- Turns the pull of a relay's magnet into the push that changes over its contacts.
- Datum: the hinge, the outer top edge of a 1.2 mm thick upright yoke.
- Pole: 6.5 mm across, on a 4 mm core, level with the hinge, centred 6.9 mm inward.
- Yoke ears beside the hinge: 7.4 mm apart, 1.6 mm high, as thick as the yoke. They must locate the armature.
- Pusher: outside the yoke, 1.2 mm thick, centred 7.8 mm below the hinge. Its end stands 2.4 mm out from the hinge at pull-in. It needs 0.68 mm of stroke and pushes back with an estimated 2 N.
- Cover: inside width 12.75 mm. Its roof, 2.15 mm above the hinge, stops the return; a rib 1.45 mm above the hinge prevents lifting.
- Swing: 5°. No magnetism may remain that holds it closed.
- 100,000 are needed each year.

The pull is downward and the push sideways, so the armature is an angle: one arm over the pole, one tail down to the pusher. It is stamped and bent from 1.2 mm DC01, annealed so that it keeps less magnetism, and nickel plated.

- **Arm:** reaches 10.9 mm from the hinge, 0.75 mm past the pole's rim, so it covers the whole pole. Its end meets the roof at 5°: 1.2 + 10.9 x sin 5° = 2.15 mm.
- **Tail:** ends 9 mm below the hinge, past the pusher's lower face. At the pusher it moves 7.8 x sin 5° = 0.68 mm. It stands 1.2 mm off the yoke and still clears it by 0.4 mm when released.
- **Notches:** 1.5 mm long, they narrow the 10.4 mm strip to 7.2 mm between the ears. Their 0.3 mm of play over the ears lets the armature rock, and their edges take the pusher's thrust.
- **Strength:** at this neck, 2 x 7.8 / 1.73 = 9 MPa.
- **Release:** a seat is coined over the pole, 7.2 mm across and 0.05 mm deep, and filled flush with a brass disc, glued in after plating; the stroke stays as it is. Without the disc the arm would lie steel on steel, and nickel is magnetic too. If 1.2 T remained in the core, it would hold the arm with (1.2 x 12.6)² / (2 x 1.257 x 33.2) = 2.7 N, but the pusher returns it with only 2 x 7.8 / 6.9 = 2.3 N at the pole. To hold 2.3 N through the brass, the core would have to keep 1.1 T while the brass takes 1.1 x 12.6 / 33.2 x 0.05 / 0.001257 = 17 A, about 300 A/m along the magnet's 57 mm of steel. Low-carbon steel can't: it loses all its magnetism at some 100 to 400 A/m, and much of it well before.
- **Pull:** at the start of the swing the arm's steel is 0.65 mm from the pole, not 0.60 mm, which costs 1 - (0.60 / 0.65)² = 15% of the pull there. The coil's designer is asked to allow for it.

The model, in build123d:

```python
"""Armature. As it lies when pulled in; the pusher thrusts its notches against the yoke's ears.

The hinge lies at X -9.3, Z 24; X points outward, Z up.
"""

from build123d import *

CORE_X = -16.2
CORE_D = 4
POLE_HEIGHT = 24
IRON_T = 1.2
IRON_W = 10.4
IRON_R = 0.6
HINGE_X = -9.3
HINGE_W = 7.2
HINGE_NOTCH = 1.5
TAIL_X, TAIL_HEIGHT = -7.5, 15
SEAT_D, SEAT_DEPTH = 7.2, 0.05


def level(z):
    return Plane.XY.offset(z)


z = POLE_HEIGHT + IRON_T / 2
with BuildPart() as armature:
    with BuildSketch(Plane.XZ):
        with BuildLine():
            FilletPolyline((CORE_X - CORE_D, z), (TAIL_X, z), (TAIL_X, TAIL_HEIGHT), radius=IRON_R + IRON_T / 2)
        trace(line_width=IRON_T)
    extrude(amount=IRON_W / 2, both=True)
    with BuildSketch(level(POLE_HEIGHT)), Locations((HINGE_X - HINGE_NOTCH / 2, 0)), GridLocations(0, IRON_W, 1, 2):
        Rectangle(HINGE_NOTCH, IRON_W - HINGE_W)
    extrude(amount=IRON_T, mode=Mode.SUBTRACT)
    # Seat of the brass disc, a separate piece, that keeps the arm's steel off the pole
    with BuildSketch(level(POLE_HEIGHT)), Locations((CORE_X, 0)):
        Circle(SEAT_D / 2)
    extrude(amount=SEAT_DEPTH, mode=Mode.SUBTRACT)

result = armature.part
```
